Two hoses of a drain robot meet end to end, and this stem joins them inside.

From the front end, the joint is 90 mm long:

- Front hose: 23 x 17 mm, over the first 24 mm.
- Rear hose: 22 x 17 mm, over the last 24 mm.
- One outer sleeve covers the whole length, and is pressed down to a 22 mm bore. Each hose's wall should be squeezed by at least a fifth.
- A push rod's end fitting, with a 9 mm shank, enters from the rear as far as 45 mm. Two M3 countersunk screws hold it, 50 and 60 mm from the front. They go in before the sleeve.

Two 4 mm tubes, a 4 mm cable and the motor's air pass through beside the shank. The air needs at least 38 mm².

Push or pull is 200 N, with air at 7 bar. Sewage outside. 120 a year.

The stem carries the pull from one hose to the other, so I make it one piece, turned from 316 bar, which stands up to sewage.

The bore is 14 mm. Less the shank, two tubes and the cable, 154 - 64 - 38 = 52 mm² remains for air.

The hose walls differ, so the two ends do too. At the front, 17.4 mm leaves 2.3 mm for a 3 mm wall, a squeeze of 23 %. At the rear, 18 mm leaves 2 mm for 2.5 mm, or 20 %. Four grooves, 0.4 mm deep, give each hose an edge to grip, and a tapered tip starts it.

Between them a plain 22 mm body meets the pressed sleeve and stops both hoses. Its 4 mm wall has room for the screws' countersinks, sunk below the surface so that the sleeve slides over.

Pull and pressure add up to about 360 N. On the thinnest ring, under a groove, that is 360 / 62 = 6 MPa.

The part in CadQuery (millimetres):

```python
"""Leader stem. One stem for the push hose and the leader: it carries the pull from braid to braid."""

import cadquery as cq


def groove(d, floor, z, width):
    return [(d, z), (floor, z), (floor, z + width), (d, z + width)]


def ribbed(d, floor, z, count, pitch=5, width=2):
    """Grooves that a hose or sleeve is pressed into."""
    return [p for k in range(count) for p in groove(d, floor, z + k * pitch, width)]


STEM_BORE = 14
STEM_L = 24
HOSE_STEM = 18
LEADER_STEM_D = 17.4
SWAGED_BORE = 22


def stem(d, tip, way):
    """The outside of a ribbed stem whose root lies that way from its tip, z rising."""
    points = [(d - 1, 0), (d, 2), *ribbed(d, d - 0.8, 4, 4), (d, STEM_L)]
    return [(across, tip + way * z) for across, z in points][::way]


ROD_SCREWS_Z = (5, 15)
FERRULE_L = 90
COLLAR_CHAMFER = 0.3
BORE_CHAMFER = 0.4

# Diameter and z around the half section
LEADER_STEM = [
    *stem(LEADER_STEM_D, 0, 1),
    (SWAGED_BORE - 2 * COLLAR_CHAMFER, STEM_L),
    (SWAGED_BORE, STEM_L + COLLAR_CHAMFER),
    (SWAGED_BORE, FERRULE_L - STEM_L - COLLAR_CHAMFER),
    (SWAGED_BORE - 2 * COLLAR_CHAMFER, FERRULE_L - STEM_L),
    *stem(HOSE_STEM, FERRULE_L, -1),
    (STEM_BORE + 2 * BORE_CHAMFER, FERRULE_L),
    (STEM_BORE, FERRULE_L - BORE_CHAMFER),
    (STEM_BORE, BORE_CHAMFER),
    (STEM_BORE + 2 * BORE_CHAMFER, 0),
]

body = (
    cq.Workplane("XZ")
    .polyline([(d / 2, z) for d, z in LEADER_STEM])
    .close()
    .revolve(360, (0, 0, 0), (0, 1, 0))
)

# Countersunk rod screws on the -Y side, sunk just below the surface
screw_plane = cq.Workplane("XZ", origin=(0, -(SWAGED_BORE / 2 - 0.55), FERRULE_L / 2))
screws = [(0, z) for z in ROD_SCREWS_Z]

result = (
    body.copyWorkplane(screw_plane)
    .pushPoints(screws)
    .circle(6.72 / 2)
    .cutBlind(1)
    .pushPoints(screws)
    .cskHole(3.4, 6.72, 90, depth=5)
)
```
